A slide printer's base needs an open recess in its right wall, where users keep spare ribbon rolls (50 across, 44 long) and packs of slides. Nothing stored may stick out past the wall. The wall is 1.5 mm steel with an opening 221 wide and 132 high. Measured forward and up from the opening's lower rear corner, the wall has 3.3 mm holes at (34, -10), (187, -10), (34, 142), (187, 142), (-10, 16), (-10, 115), (231, 16) and (231, 115). Its inner face is flat and free for 20 mm all round the opening, and there is 100 mm of depth behind it. Filled solid with glass, the recess holds about 3.5 kg. It stands in a dry lab and is seen from outside. We need 400 a year.

The rolls set the depth. Lying with their axis pointing inward they take 44 mm, so I put the back 47.5 mm behind the wall's outer face.

At 400 a year a drawn tub would need a press tool, so this is one cross-shaped blank, laser-cut from 1 mm steel. The four sides fold forward from the back, and a flange on each turns outward behind the wall. The inside bend radius is one thickness, 1 mm. Neighbouring sides stop just short of each other, which leaves narrow open corners and saves welding and grinding.

The flanges reach 17 mm past the opening, so the holes 10 mm out have metal all round. Eight blind rivets go in from outside. They share 35 N, under 5 N each, so 1 mm is ample. Powder coating finishes the faces that show.

The part in CadQuery (millimetres):

```python
"""Right pocket.

Places are (x, d, h): x to the right of the base's middle, d forward of its rear edge, h above the bench; the model's y is -d.
The opening's lower rear corner, on the wall's outer face, is at (89.5, 43, 34).
"""

import cadquery as cq

RIGHT = (1, 0, 0)
DOWN = (0, 0, -1)
T = 1.5  # the base's wall
SKIN = 1.0  # the pocket's sheet
BASE_HALF = 90
OVERHANG = 0.5
POCKET_LOW, POCKET_HIGH, POCKET_DEPTH, POCKET_RIM = 34, 166, 48, 16
RIGHT_POCKET = (43, 264)
RIGHT_RIVETS, RIVET_ROWS, RIVET_OUT = (77, 230), (50, 149), 10


def front(d):
    """Sketches in (x, h) at d; extrudes forward."""
    return cq.Workplane("XZ", origin=(0, -d, 0))


def plan(h):
    """Sketches in (x, d) at h; extrudes down."""
    return cq.Workplane(cq.Plane(origin=(0, 0, h), xDir=RIGHT, normal=DOWN))


def folded(plane, low, high):
    """The section of the pocket's sheet, folded from rim to rim around the back; low and high are its outer faces."""
    return (
        plane.moveTo(rim, low - POCKET_RIM)
        .lineTo(rim, low - SKIN)
        .tangentArcPoint((rim - b, low + SKIN), relative=False)
        .lineTo(back + b, low + SKIN)
        .tangentArcPoint((back + SKIN, low + b), relative=False)
        .lineTo(back + SKIN, high - b)
        .tangentArcPoint((back + b, high - SKIN), relative=False)
        .lineTo(rim - b, high - SKIN)
        .tangentArcPoint((rim, high + SKIN), relative=False)
        .lineTo(rim, high + POCKET_RIM)
        .lineTo(rim - SKIN, high + POCKET_RIM)
        .lineTo(rim - SKIN, high + SKIN)
        .tangentArcPoint((rim - b, high), relative=False)
        .lineTo(back + b, high)
        .tangentArcPoint((back, high - b), relative=False)
        .lineTo(back, low + b)
        .tangentArcPoint((back + b, low), relative=False)
        .lineTo(rim - b, low)
        .tangentArcPoint((rim - SKIN, low - SKIN), relative=False)
        .lineTo(rim - SKIN, low - POCKET_RIM)
        .close()
    )


WALL_X = BASE_HALF - OVERHANG

(rear, fore), rim = RIGHT_POCKET, WALL_X - T
back, b = BASE_HALF - POCKET_DEPTH - SKIN, 2 * SKIN
d0, d1, h0, h1 = rear - SKIN, fore + SKIN, POCKET_LOW - SKIN, POCKET_HIGH + SKIN

places = [(d, h) for d in RIGHT_RIVETS for h in (POCKET_LOW - RIVET_OUT, POCKET_HIGH + RIVET_OUT)]
places += [(d, h) for d in (rear - RIVET_OUT, fore + RIVET_OUT) for h in RIVET_ROWS]
rivets = (
    cq.Workplane("YZ", origin=(WALL_X, 0, 0))
    .pushPoints([(-d, h) for d, h in places])
    .circle(3.3 / 2)
    .extrude(4.6, both=True)
)

tub = (
    folded(front(d0 + b), h0, h1)
    .extrude(d1 - d0 - 2 * b)
    .union(folded(plan(h1 - b), d0, d1).extrude(h1 - h0 - 2 * b))
    .cut(rivets)
)

result = tub
```
